Filament passes through this part from the cooled to the hot side of a 3D printer's hot end, and as little heat as possible may come back. Height 0 is where the nozzle's upper end bears on it. A heater block at 280 °C, with an M6 thread, reaches up to 5 mm. A cooled aluminium body at about 50 °C begins at 7.5 mm; it has a 6 mm bore that ends at 27.5 mm, and M3 set screws press from the side at 11, 17.5 and 24 mm. A PTFE tube, 4 mm outside and 2 mm inside, comes from above and must end in the cool zone. The heater has 40 W. The nozzle's tip, 12.5 mm below 0, may be knocked sideways with 10 N. Needed: 30,000 a year.

Only the 2.5 mm between block and cooled body can stop the heat, so the wall is thinnest there: 3.2 mm outside, 2 mm inside. In stainless steel 303 it passes 0.016 × 4.9 × 230 / 2.5 = 7 W. Brass would pass about 50 W, more than the heater has.

The neck must also bear the knock. At its upper end the lever is 20 mm, so 10 N gives 200 N mm on a section modulus of 2.7 mm³, or 73 MPa. The steel yields at about 240 MPa.

Below the neck is 5 mm of M6 thread. Above it, a plain shank of 5.96 mm slides into the bore. The shank is bored to 4.1 mm down to height 10, so the PTFE ends 2.5 mm inside the cooled body. The part is turned from bar, the thin neck last.

The model, in CadQuery:

```python
"""Heat break."""

import cadquery as cq

FILAMENT_BORE = 2
BREAK_D, BREAK_Z, BREAK_THREAD, BREAK_NECK, BREAK_NECK_LONG, LINER_Z = 6, (-31, -4), 5, 3.2, 2.5, -21
SINK_BORE = 4.1


def turned(profile):
    """A profile of (radius, z), revolved about z."""
    return cq.Workplane("XZ").polyline(profile).close().revolve(360, (0, 0), (0, 1))


def break_profile():
    """M6 for the block, a thin neck, and a plain shank that holds the liner; z = 0 meets the nozzle."""
    neck, top, floor = BREAK_THREAD + BREAK_NECK_LONG, BREAK_Z[1] - BREAK_Z[0], LINER_Z - BREAK_Z[0]
    shank = BREAK_D / 2 - 0.02
    return [(FILAMENT_BORE / 2, 0), (2.3, 0), (3, 0.7), (3, BREAK_THREAD), (BREAK_NECK / 2, BREAK_THREAD), (BREAK_NECK / 2, neck), (shank, neck), (shank, top - 0.3),
            (shank - 0.3, top), (SINK_BORE / 2, top), (SINK_BORE / 2, floor), (FILAMENT_BORE / 2, floor - 0.63)]


result = turned(break_profile())
```
